Through an insulating board 19.05 mm thick, with 22 mm holes 55 mm apart, an alternator's output has to pass from a cable lug below to a lug above, 217 A in each hole at 400 V. Both lugs have holes for M10, and the upper one's palm is 25 mm wide; the joints must stay tight for years in a warm, shaking enclosure. The yearly need is 1,200.

A plain bolt through both lugs and the board would clamp laminate, which creeps when warm, and the joints would slacken. So a copper pillar fills the hole, and each lug is clamped against metal only.

It is turned from hard copper rod and tinned. The shank stands 1 mm proud of the board's underside, so the lower lug never touches laminate. Above, a head of 25.4 mm, 10 mm high, seats the 25 mm palm over its whole width and stops the pillar at the board.

An M10 thread runs right through, for a bolt that serves both joints. Around it remain 383 - 79 = 304 mm² of copper, which is 0.7 A/mm², so the pillar adds hardly any heat. The shank is 0.09 mm larger than its hole and is pressed in, with a short taper at its foot to start it. Between neighbouring heads there are nearly 30 mm.

The model, in OpenSCAD:

```openscad
// Terminal pillar. Carries the current through the board from lug to lug, at 0.7 A/mm2. It stands proud of both faces, so that no laminate is in either joint.

$fn = 96;

TIGHT = 0.09;
TERMINAL_T = 19.05;
PILLAR_D = 22;
PILLAR_HEAD_D = 25.4;
PILLAR_HEAD = 10;
PILLAR_PROUD = 1;
eps = 0.01;

r = (PILLAR_D + TIGHT) / 2;
foot = -TERMINAL_T - PILLAR_PROUD;

difference() {
    rotate_extrude()
        polygon([
            [0, foot],
            [r - 0.3, foot],
            [r, foot + PILLAR_PROUD],
            [r, 0],
            [PILLAR_HEAD_D / 2, 0],
            [PILLAR_HEAD_D / 2, PILLAR_HEAD],
            [0, PILLAR_HEAD]
        ]);

    // tapped M10
    translate([0, 0, foot - eps])
        cylinder(h = PILLAR_HEAD - foot + 2 * eps, d = 10);
}
```
